This is the first link of a surgical arm's folding linkage, between pitch drive and elbow, 200 mm apart. Datum: the drive's output face (z = 0), with x from drive to elbow.

- Drive output: 18 mm bore, six M4 threads on a 30 mm circle; 54 Nm peak. A fixed sleeve, 44 mm inside and 56 mm outside, surrounds it up to z = 10.
- A steel band, 6.35 × 0.5 mm, runs on 56 mm pulleys at z = 2 to 8.4. Two M3 set screws at mid-length press its runs 8 mm inward.
- Elbow: two bearings 37 × 7 mm, outer faces at z = 11 and 37.
- A second band starts from a fixed 48 mm pulley on the elbow axis, at z = 28.8 to 35.2. Its anchor, 10 × 4.2 × 5 mm, enters from +z at +66° from x.
- Neighbours turn at z = −11 and z = 23.
- A flat cable comes through the drive's bore and runs to the elbow.
- 40 a year.

The band has to run inside the link and stay reachable, so I mill a trough from 6061-T6, open towards the drive and let down 2.5 mm for a cover.

The band sets the width: 57 mm over the pulleys, 2 mm of air and a 3.5 mm wall on each side make 68 mm. The link fills z = −10 to 22, which leaves 1 mm to each neighbour. The floor is 4 mm.

A 43 mm hub reaches down through the fixed sleeve to the output, centred by a short spigot. It is hollowed sideways for the flat cable.

At the elbow, the second band's pulley is part of the link: a 48 mm boss that also holds one bearing. A 43 mm boss inside the trough holds the other, with a land between them.

The walls swell inward at the set screws, which gives 5 mm of thread. Elsewhere they keep their full 3.5 mm: nothing needs a slot across them, and one only 1.5 mm deep would leave 2 mm and gather dirt. There, 54 Nm / 8,400 mm³ is only 6.4 MPa.

The model, in build123d:

```python
"""Left upper link; the drive's output face lies at z = -35."""

import math
from collections import namedtuple
from functools import cache
from build123d import *

PITCH = {2: 0.4, 2.5: 0.45, 3: 0.5, 4: 0.7, 5: 0.8, 6: 1, 8: 1.25, 10: 1.5, 12: 1.75}
CLEAR = {2: 2.4, 2.5: 2.9, 3: 3.4, 4: 4.5, 5: 5.5, 6: 6.6, 8: 9, 10: 11, 12: 13.5}
RECESS = {2: 4.4, 2.5: 5.2, 3: 6.2, 4: 7.8, 5: 9.5, 6: 11, 8: 14.5, 10: 17.5, 12: 20}
BEARINGS = {686: (6, 13, 5), 6801: (12, 21, 5), 6803: (17, 26, 5), 6805: (25, 37, 7)}
LEAD_IN = 0.5
PLAY = 0.04  # pilots and bonded seats, on the diameter
GRIP = 0.01
Reducer = namedtuple("Reducer", "name ratio nose_d nose flange_d flange output_d pcd bore screw flange_pcd flange_screw extra")  # extra: length of back wall and brake
SMALL = Reducer("Small", 100, 48, 18, 70, 8, 40, 30, 18, 4, 62, 3, 0)
REGISTER_PLAY = 0.02
SHAFT_BORE = 12
UPPER = 200
FORE_SLOPE = 7
PITCH_OUTPUT = -35
UPPER_R = 34
UPPER_W = (-45, -13)
LINK_COVER = 2.5
COVER_START = 5  # from a link's fixed pulley to its cover
LINK_WALL = 3.5
LINK_FLOOR = 4
UPPER_POSTS = (90, 145)
UPPER_PULLEY, FORE_PULLEY, BAND_W, BAND_T, UPPER_BAND, FORE_BAND = 56, 48, 6.35, 0.5, -33, -6.2
UPPER_SET = 8
ANCHOR = (10, 4.2, 5)  # the lugs that are welded into a band: length, depth and width
ELBOW_SEATS = (-24, 2)
FOLD_RANGE = (6, 126)
ADD = Mode.ADD
CUT = Mode.SUBTRACT
HERE, FLIP = Location(), Rot(180, 0, 0)
BELOW, ABOVE = (Align.CENTER, Align.CENTER, Align.MAX), (Align.CENTER, Align.CENTER, Align.MIN)
FACING = {"+z": HERE, "-z": FLIP, "+x": Rot(0, 90, 0), "-x": Rot(0, -90, 0), "+y": Rot(-90, 0, 0), "-y": Rot(90, 0, 0)}


def polar(r, angle):
    return r * math.cos(math.radians(angle)), r * math.sin(math.radians(angle))


def spot(x, y, z, facing="+z"):
    return Pos(x, y, z) * FACING[facing]


def around(pcd, angles, z=0, facing="+z"):
    return [spot(*polar(pcd / 2, a), z, facing) for a in angles]


def ring(pcd, count, z=0, facing="+z", start=0):
    return around(pcd, [start + k * 360 / count for k in range(count)], z, facing)


def grid(xs, ys, z=0, facing="+z"):
    return [spot(x, y, z, facing) for x in xs for y in ys]


def both(v):
    return -v, v


def deeper(spots, depth):
    return [s * Pos(0, 0, -depth) for s in spots]


def mirrored(half):
    """A plan that is symmetric about x = 0, from its right half."""
    return [*half, *((-x, *rest) for x, *rest in reversed(half))]


def outline(corners, inset=0):
    """A sketch through anticlockwise corners (x, y[, radius]), drawn inset further in."""
    points, radii = [], []
    for before, corner, after in zip([corners[-1], *corners], corners, [*corners[1:], corners[0]]):
        p = Vector(corner[:2])
        a, b = (p - Vector(before[:2])).normalized(), (Vector(after[:2]) - p).normalized()
        points.append(p + Vector(-a.Y - b.Y, a.X + b.X) * (inset / (1 + a.dot(b))))
        radii.append(corner[2] - inset * math.copysign(1, a.cross(b).Z) if len(corner) > 2 and corner[2] else 0)
    with BuildSketch() as sketch:
        Polygon(*points, align=None)
        for point, radius in zip(points, radii):
            if radius > 0:
                fillet(sketch.vertices().sort_by_distance(point)[0], radius)
    return sketch.sketch


def oblong(xs, ys, r=0, inset=0):
    (x0, x1), (y0, y1) = sorted(xs), sorted(ys)
    return outline([(x0, y0, r), (x1, y0, r), (x1, y1, r), (x0, y1, r)], inset)


def link_outline(r0, r1, length):
    """Two circles and their tangents."""
    lean = 90 - math.degrees(math.asin((r0 - r1) / length))
    (ax, ay), (bx, by) = polar(r0, lean), polar(r1, lean)
    with BuildSketch() as sketch:
        with BuildLine():
            ThreePointArc((ax, ay), (-r0, 0), (ax, -ay))
            Line((ax, -ay), (length + bx, -by))
            ThreePointArc((length + bx, -by), (length + r1, 0), (length + bx, by))
            Line((length + bx, by), (ax, ay))
        make_face()
    return sketch.sketch


def prism(sketch, z0, z1, mode=ADD, plane=Plane.XY):
    extrude(plane.offset(z0) * sketch, z1 - z0, dir=plane.z_dir, mode=mode)


def block(xs, ys, zs, r=0, mode=ADD, plane=Plane.XY):
    prism(oblong(xs, ys, r), *sorted(zs), mode, plane)


def disc(d, z0, z1, x=0, y=0, mode=ADD):
    with Locations((x, y, min(z0, z1))):
        Cylinder(d / 2, abs(z1 - z0), align=ABOVE, mode=mode)


def turned(*corners, x=0, mode=ADD):
    """Revolves corners (diameter, z[, chamfer]) about an upright axis at x."""
    plain, points = [Vector(x + c[0] / 2, c[1]) for c in corners], []
    for k, (corner, p) in enumerate(zip(corners, plain)):
        ends = (plain[k - 1], plain[(k + 1) % len(plain)])
        points += [p + (q - p).normalized() * corner[2] for q in ends] if len(corner) > 2 else [p]
    with BuildSketch(Plane.XZ) as section:
        Polygon(*points, align=None)
    revolve(section.sketch, Axis((x, 0, 0), (0, 0, 1)), mode=mode)


def drilled(spots, d, depth, mode=CUT):
    with Locations(*spots):
        Cylinder(d / 2, depth, align=BELOW, mode=mode)


def bosses(spots, d, depth):
    drilled(spots, d, depth, ADD)


def tap_drill(m):
    return round(m - PITCH[m] + 0.001, 2 if m < 3 else 1)


def tapped(spots, m, depth):
    """A blind thread, drilled three pitches deeper."""
    drilled(spots, m, depth)
    drilled(spots, tap_drill(m), depth + 3 * PITCH[m])


def screw_holes(seats, m, grip, recess=0):
    drilled(seats, CLEAR[m], grip)
    if recess:
        drilled(deeper(seats, -recess), RECESS[m], recess)


def level(part, z, axis=Axis.Z):
    """The outer edges of the faces that lie at z."""
    return [e for f in part.faces().filter_by(axis).filter_by_position(axis, z - 0.01, z + 0.01) for e in f.outer_wire().edges()]


def output_taps(r):
    return ring(r.pcd, 6, start=30)


MID_LEAN = 180 - sum(FOLD_RANGE) / 2 - FORE_SLOPE
ANCHORS = {  # the pulley's diameter and x, the band's edge that the screw comes from, and the right arm's angle at which the anchor stays under the wrap
    "housing": (UPPER_PULLEY, 0, UPPER_BAND + BAND_W, "+z", 180 - MID_LEAN),
    "elbow": (UPPER_PULLEY, 0, UPPER_BAND, "-z", -MID_LEAN - FORE_SLOPE),
    "link": (FORE_PULLEY, UPPER, FORE_BAND + BAND_W, "+z", MID_LEAN + FORE_SLOPE - 180),
    "rail": (FORE_PULLEY, 0, FORE_BAND, "-z", 0),
}


def anchor_place(pulley, hand=1):
    """On the pulley's axis, with x toward the anchor."""
    _, x, z, facing, angle = ANCHORS[pulley]
    return Pos(x, 0, z) * Rot(0, 0, hand * angle) * FACING[facing]


def anchor_seat(d):
    return Pos((d - ANCHOR[1]) / 2, 0, 0)


def anchor_pocket(pulley):
    """Its flanks take the band's pull; the screw only keeps the anchor in."""
    (length, depth, width), d, place = ANCHOR, ANCHORS[pulley][0], anchor_place(pulley)
    block((d / 2 - depth, d / 2 + 1.6), both((length + REGISTER_PLAY) / 2), (-width, 3), 1.6, CUT, Plane(place))
    tapped(deeper([place * anchor_seat(d)], width), 2, 3.6)


def shoe_spots(d, length, z, inward):
    """Where the shoes bear on a band, facing the link's walls."""
    return [spot(length / 2, y * (d / 2 + BAND_T - inward), z + BAND_W / 2, facing) for y, facing in ((1, "+y"), (-1, "-y"))]


UPPER_SHOES = shoe_spots(UPPER_PULLEY, UPPER, UPPER_BAND, UPPER_SET)


def shoe_pads(d, length, wall, zs):
    """The walls swell inward, for longer threads at the shoes' screws."""
    for turn in (0, 180):
        prism(Pos(length / 2, 0) * Rot(0, 0, turn) * outline(mirrored([(4, d / 2 + BAND_T + 0.5), (24, wall + 1)])), *zs)


def bearing_pair_bore(x, seats):
    d, width = BEARINGS[6805][1] - GRIP, BEARINGS[6805][2]
    low, high = seats
    turned((0, low), (d + 0.6, low), (d, low + 0.3), (d, low + width), (d - 3.5, low + width), (d - 3.5, high - width), (d, high - width), (d, high - 0.3), (d + 0.6, high), (0, high), x=x, mode=CUT)


def link_cover_seats(posts, z):
    return grid(posts, (0,), z, "-z")


def link_body(radii, length, w, inside, floor):
    """A trough, let down for its cover."""
    with BuildPart(mode=Mode.PRIVATE) as body:
        prism(link_outline(*radii, length), *w)
        fillet(level(body.part, w[1]), 3)
        prism(inside, w[0], floor, CUT)
        block((COVER_START - 0.3, length + radii[1] + 1), both(radii[0] + 1), (w[0], w[0] + LINK_COVER), mode=CUT)
        fillet(level(body.part, w[0]), 1.5)
    return body.part


def upper_hub_seats():
    return deeper(output_taps(SMALL), 4.5 - UPPER_W[1])


@cache
def make_upper_link():
    """The boss at its far end is the fixed pulley of the fore link's band."""
    rim, face = UPPER_W[0] + LINK_COVER, UPPER_W[1]
    floor = face - LINK_FLOOR
    with BuildPart() as link:
        add(link_body((UPPER_R, UPPER_R), UPPER, UPPER_W, link_outline(UPPER_R - LINK_WALL, UPPER_R - LINK_WALL, UPPER), floor))
        turned((0, floor), (43, floor), (43, PITCH_OUTPUT), (SMALL.bore - PLAY, PITCH_OUTPUT), (SMALL.bore - PLAY, PITCH_OUTPUT - 2.5, LEAD_IN), (0, PITCH_OUTPUT - 2.5))
        disc(43, ELBOW_SEATS[0], floor, UPPER)
        turned((0, face), (FORE_PULLEY, face), (FORE_PULLEY, ELBOW_SEATS[1], LEAD_IN), (0, ELBOW_SEATS[1]), x=UPPER)
        bearing_pair_bore(UPPER, ELBOW_SEATS)
        bosses(link_cover_seats(UPPER_POSTS, rim), 9, floor - rim)
        tapped(link_cover_seats(UPPER_POSTS, rim), 3, 9)
        anchor_pocket("link")
        shoe_pads(UPPER_PULLEY, UPPER, UPPER_R - LINK_WALL, (rim, floor))
        drilled(deeper(UPPER_SHOES, -UPPER_SET - 8), 3, 8)
        screw_holes(upper_hub_seats(), 4, 20, 4.5)
        disc(SHAFT_BORE, rim, floor - 2, mode=CUT)
        block((0, 26), both(3.25), (rim, floor - 2), mode=CUT)  # flat cable
    return link.part


piece = make_upper_link()
plane = Plane.XZ

with BuildPart() as other:
    mirror(piece, plane)

result = other.part
```
